Battery bay under a small indoor quadcopter, open at the back. Origin on the floor under the craft's middle, +x aft, z up.

- Closes against the flat frame at z 28.5. Four frame bosses, 3 mm across, end at (±8, ±14.8, 18.5) and take 1.4 x 5 tapping screws from below.
- Cell: 41 to 43 x 20 x 8 mm, slid in from behind, its rear end at x 21. Frame ribs reach down to z 22.9 and squeeze a foam pad on top of the cell to 0.7 mm.
- A sponge, 5 wide, 6 long and 14.5 tall, stands ahead of the cell.
- Door: 22.2 wide, on 1.5 mm pegs at x 24.3, z 27.5, reaching 12.6 from the middle. Its sprung barbs reach 12.0 at z 14.5 to 16.5. They sit on two spring arms that hang through the bay's floor to z 11.5, at x 21.3 to 24.8; pinched inward, the arms need the floor open from 8.3 to 11.1 each side of the middle.
- Blades sweep radius 22.5 round x ±36.5, y ±37.5; keep out of their wash.
- A hard landing presses the cell down with 4.5 N.
- The cell warms up in use. 200,000 a year.

At this volume the bay is an injection moulding in PP with 0.7 mm walls. Its floor lies at z 14.2, which leaves 8.7 mm under the ribs for the cell and its squeezed pad. The bay is about 52 x 36 mm outside. The corners are cut, because a square one would lie 22.2 mm from a rotor shaft, under the blades.

Two low rails leave 0.3 mm each side of the cell and flare out by 24° toward the doorway, so the cell finds its way in. Two cheeks pinch the sponge and end short of the longest cell.

The peg notches open upward, and the frame shuts them, so the door needs no hinge pin. The barb slots open downward. Both therefore come out with the mould's two halves, without slides. Screw wells sink the heads and locate the frame's bosses 0.6 mm deep. Eight slots in the floor let air to the cell.

The part in build123d (millimetres):

```python
"""Belly."""

import functools
import math
from build123d import *

DRAFT, LEAST_DRAFT = 1, 0.6
WALL = 0.7  # of the PP mouldings, as thin as they fill
PAN_Z = 28.5
CLEAR_D = 1.6
WELL_D = 3.2
WEB, SPIGOT = 0.9, 0.6
BELLY_SCREWS, BELLY_BOSS_Z = [(x, y) for x in (-8, 8) for y in (-14.8, 14.8)], 18.5
BELLY_Z, BELLY_PLAN = 13.5, [(-26.2, 13.4), (-18.3, 17.8), (18.3, 17.8), (26.2, 13.4)]
BAY_Z, VENT, VENTS = BELLY_Z + WALL, (14, 3), (2, 4)
CELL_W = 20
CELL_H = 8
CELL_PLAY = 0.3
CELL_TOP = BAY_Z + CELL_H
PAD_SIZE = (5, 14.5, 6)
PAD_X, PAD_PINCH, PAD_HOLD = BELLY_PLAN[0][0] + 0.3, 1, 2.8  # its cheeks stay clear of the longest cell
GUIDE_X, GUIDE_FLARE, GUIDE_H = (-18, 18.3), 24, 2.8
DOOR_X = 24.3
DOOR_Z = 27.5
DOOR_T = 1
DOORWAY = 11.3
DOOR_PLAY = 0.2
PEG_L = 1.5
NOTCH_W = 1.8
LATCH_T = 1.5
LATCH_SLIT = 1.3
LATCH_BARB = 0.9
LATCH_DEPTH = 3
DOOR_EDGE = DOORWAY - DOOR_PLAY - LATCH_T - LATCH_SLIT
JAMB_GROOVE_Z, JAMB_GROOVE_H, JAMB_GROOVE = 18.2, 0.8, 0.2  # shallow enough to shrink off the cavity


def tan(degrees):
    return math.tan(math.radians(degrees))


def polygon(points, plane=Plane.XY):
    with BuildSketch(plane) as sketch:
        with BuildLine():
            Polyline(*points, close=True)
        make_face()
    return sketch.sketch


def plan(half, z, inset=0.0, corner=0.0):
    """An outline that is symmetric about the x axis, from its +y half."""
    with BuildSketch(Plane.XY.offset(z)) as sketch:
        with BuildLine():
            Polyline(*[(x, -y) for x, y in half if y], *half[::-1], close=True)
        make_face()
        if corner:
            fillet(sketch.vertices(), corner)
        if inset:
            offset(amount=-inset, kind=Kind.INTERSECTION)
    return sketch.sketch


def turned(points):
    """A solid of revolution about z, from radii and heights."""
    with BuildPart() as solid:
        revolve(polygon(points, Plane.XZ), Axis.Z)
    return solid.part


def screw_well_bore(mouth, seat):
    r, head = WELL_D / 2, seat - WEB
    return turned([(0, mouth), (r + (head - mouth) * tan(DRAFT), mouth), (r, head), (CLEAR_D / 2, head), (CLEAR_D / 2, seat),
                   (r, seat), (r + 0.1, seat + SPIGOT), (0, seat + SPIGOT)])


def rib(length, thickness, root, tip):
    """A drafted rib along x."""
    wide = thickness / 2 + abs(tip - root) * tan(LEAST_DRAFT)
    with BuildPart() as solid:
        extrude(polygon([(-wide, root), (wide, root), (thickness / 2, tip), (-thickness / 2, tip)], Plane.YZ), length / 2, both=True)
    return solid.part


def belly_block(inset):
    with BuildPart() as block:
        extrude(plan(BELLY_PLAN, BELLY_Z + inset, inset, 2.5), PAN_Z - BELLY_Z - inset, dir=(0, 0, 1), taper=-DRAFT)
        fillet(block.edges().group_by(Axis.Z)[0], 1.4 - inset)
    return block.part


def jamb_slots(x, reach, z0, z1, taper):
    with BuildPart() as slots:
        with BuildSketch(Plane.XY.offset(z0)):
            with GridLocations(0, 2 * DOORWAY + reach - 1, 1, 2):
                with Locations((x, 0)):
                    Rectangle(NOTCH_W, reach + 1)
        extrude(amount=z1 - z0, taper=taper)
    return slots.part


def peg_notches():
    """Open from above; the frame shuts them."""
    return jamb_slots(DOOR_X, PEG_L, DOOR_Z - NOTCH_W / 2, PAN_Z, 0)


def latch_slots():
    """Open from below; the barbs catch behind their outer faces."""
    return jamb_slots(DOOR_X + (DOOR_T - NOTCH_W) / 2, LATCH_BARB + 0.3, BELLY_Z, DOOR_Z - NOTCH_W / 2 - WALL, LEAST_DRAFT)


def doorway():
    """Its floor reaches the door between the two latch arms."""
    lean = (PAN_Z - BAY_Z) * tan(LEAST_DRAFT)
    across = polygon([(-DOORWAY, BELLY_Z), (DOORWAY, BELLY_Z), (DOORWAY + lean, PAN_Z), (-DOORWAY - lean, PAN_Z)], Plane.YZ.offset(DOOR_X - LATCH_DEPTH - 0.3))
    with BuildPart() as opening:
        extrude(across, 8, dir=(1, 0, 0))
        with Locations((DOOR_X - DOOR_T / 2, 0, BAY_Z)):
            Box(10, 2 * DOOR_EDGE, 2, align=(Align.MAX, Align.CENTER, Align.MAX), mode=Mode.SUBTRACT)
    return opening.part


def jamb_grooves():
    with BuildPart() as grooves:
        with Locations((DOOR_X, 0, JAMB_GROOVE_Z)):
            Box(5, 40, JAMB_GROOVE_H, align=(Align.MIN, Align.CENTER, Align.CENTER))
        add(belly_block(JAMB_GROOVE), mode=Mode.SUBTRACT)
    return grooves.part


def cell_guide():
    """A rail beside the cell, flared out to the jamb."""
    (front, knee), y = GUIDE_X, CELL_W / 2 + CELL_PLAY
    end = DOOR_X - NOTCH_W / 2 - 0.8
    flare = y + (end - knee) * tan(GUIDE_FLARE)
    with BuildPart() as guide:
        extrude(polygon([(front, y), (knee, y), (end, flare), (end, flare + WALL + 0.1), (knee - 0.15, y + WALL), (front, y + WALL)], Plane.XY.offset(BELLY_Z)), WALL + GUIDE_H, dir=(0, 0, 1))
    return guide.part


@functools.cache
def make_belly():
    """The battery bay, open at the back."""
    cheek_y = (PAD_SIZE[0] - PAD_PINCH + WALL) / 2
    with BuildPart() as room:
        add(belly_block(WALL))
        with BuildSketch(Plane.XY.offset(BELLY_Z)):  # jambs
            with Locations((DOOR_X - NOTCH_W / 2 - 1.1, 0)):
                Rectangle(8, 40, align=(Align.MIN, Align.CENTER))
        extrude(amount=PAN_Z - BELLY_Z, taper=LEAST_DRAFT, mode=Mode.SUBTRACT)
        for x, y in BELLY_SCREWS:
            with BuildSketch(Plane.XY.offset(BELLY_Z)):
                with Locations((x, y + math.copysign(2, y))):
                    SlotCenterToCenter(4, WELL_D + 2 * WALL + 0.2, rotation=90)
            extrude(amount=BELLY_BOSS_Z + SPIGOT - BELLY_Z, taper=DRAFT, mode=Mode.SUBTRACT)
        add([cell_guide(), cell_guide().mirror(Plane.XZ)], mode=Mode.SUBTRACT)
        with Locations((PAD_X, -cheek_y), (PAD_X, cheek_y)):  # cheeks that pinch the end pad
            add(rib(2 * PAD_HOLD, WALL, BELLY_Z, CELL_TOP), mode=Mode.SUBTRACT)
    with BuildPart() as belly:
        add(belly_block(0))
        add(room.part, mode=Mode.SUBTRACT)
        add(doorway(), mode=Mode.SUBTRACT)
        add(jamb_grooves(), mode=Mode.SUBTRACT)
        with BuildSketch(Plane.XY.offset(BELLY_Z)):  # air for the cell
            with GridLocations(VENT[0] + 2, VENT[1] + 1.6, *VENTS):
                SlotOverall(*VENT)
        extrude(amount=WALL, mode=Mode.SUBTRACT)
        add(peg_notches(), mode=Mode.SUBTRACT)
        add(latch_slots(), mode=Mode.SUBTRACT)
        with Locations(*BELLY_SCREWS):
            add(screw_well_bore(BELLY_Z, BELLY_BOSS_Z), mode=Mode.SUBTRACT)
    return belly.part


result = make_belly()
```
